This is one of the two stub shafts on which a surveying telescope tilts. It also carries the glass disc that measures the tilt to a few arc seconds.

Distances run along the tilt axis from the telescope's centre.

- Telescope: flat seat at 27 mm, sunk 31 mm wide; 14 mm pilot hole; four M2.5 threads on a 24.8 mm circle; one 2.1 mm hole for a 2 mm dowel, 12.4 mm from the axis, midway between two of them. The shaft must go back the same way after service.
- Yoke: the shaft goes in from outside, through a 30.02 mm bore, when the telescope is already between the uprights.
- Lip seal 20 x 30 x 4, from 33 to 37 mm, with rain on its telescope side.
- Ball bearing 17 x 30 x 7, from 37 to 44 mm.
- The disc's hub has an M16 x 0.75 thread from 44 to 48.6 mm, and clamps the bearing's inner ring.
- Load: 45 N along the axis, about 16 N across it.
- Endless turning; 3,000 a year.

Accuracy and rain decide this part: the pilot, seal track and journal have to be true to each other, and the track must not rust. So it is turned from stainless steel 303 and those three diameters are ground.

A 13.98 mm pilot and a 3 mm flange set it on the telescope. The flange is 29.4 mm across, which just carries the four M2.5 screw heads outside the 20 mm seal track, and passes the yoke's bore with 0.3 mm a side. A reamed 2 mm hole holds the dowel that fixes its turn.

The track runs from 30 to 37 mm and ends in the bearing's shoulder. The journal is 17.01 mm, a light press fit, and stops at 43.4 mm. The bearing's ring therefore stands 0.6 mm past it, and the disc's hub clamps the ring rather than the shaft. A 14.8 mm relief then leads to the M16 x 0.75 thread. A 10 mm bore runs through.

The part in CadQuery (millimetres):

```python
"""Encoder trunnion."""

import cadquery as cq

CLEARANCE = {2: 2.4, 2.2: 2.6, 2.5: 2.9, 2.9: 3.3, 3: 3.4}
LEFT_SEAT_X = 37
LEFT_BOSS_X = 44
SEAL_TRACK_D = 20
CORE_PAD = 27
TRUNNION_PILOT, TRUNNION_SCREW_R, TRUNNION_FLANGE, TRUNNION_BORE, JOURNAL_D = 14, 12.4, CORE_PAD + 3, 10, 17  # the bore is shared with the other stub shaft, where it passes a six-way plug; nothing runs through this one
TILT_THREAD = 16

start, journal_end, end = CORE_PAD - 2.5, LEFT_BOSS_X - 0.6, 48.6
edge = 0.3  # lead-in on the corners
pilot, flange, journal = (TRUNNION_PILOT - 0.02) / 2, 29.4 / 2, (JOURNAL_D + 0.01) / 2
track, relief, thread, bore = SEAL_TRACK_D / 2, 14.8 / 2, TILT_THREAD / 2, TRUNNION_BORE / 2

# The section's points (radius, z)
outside = [
    (pilot - edge, start), (pilot, start + edge), (pilot, CORE_PAD),
    (flange - edge, CORE_PAD), (flange, CORE_PAD + edge),
    (flange, TRUNNION_FLANGE - edge), (flange - edge, TRUNNION_FLANGE),
    (track, TRUNNION_FLANGE), (track, LEFT_SEAT_X - edge), (track - edge, LEFT_SEAT_X),
    (journal, LEFT_SEAT_X), (journal, journal_end),
    (relief, journal_end), (relief, journal_end + 1.3),
    (thread, journal_end + 1.3), (thread, end - edge), (thread - edge, end),
]
inside = [(bore + edge, start), (bore, start + edge), (bore, end - edge), (bore + edge, end)]

shaft = cq.Workplane("XZ").polyline(outside + inside[::-1]).close().revolve(360, (0, 0), (0, 1))

screw_holes = (
    cq.Workplane("XY", origin=(0, 0, CORE_PAD))
    .polarArray(TRUNNION_SCREW_R, 45, 360, 4)
    .circle(CLEARANCE[2.5] / 2)
    .extrude(4)
)
dowel_hole = (
    cq.Workplane("XY", origin=(0, 0, TRUNNION_FLANGE))
    .center(TRUNNION_SCREW_R, 0)
    .circle(2 / 2)
    .extrude(-4.5)
)

result = shaft.cut(screw_holes).cut(dowel_hole)
```
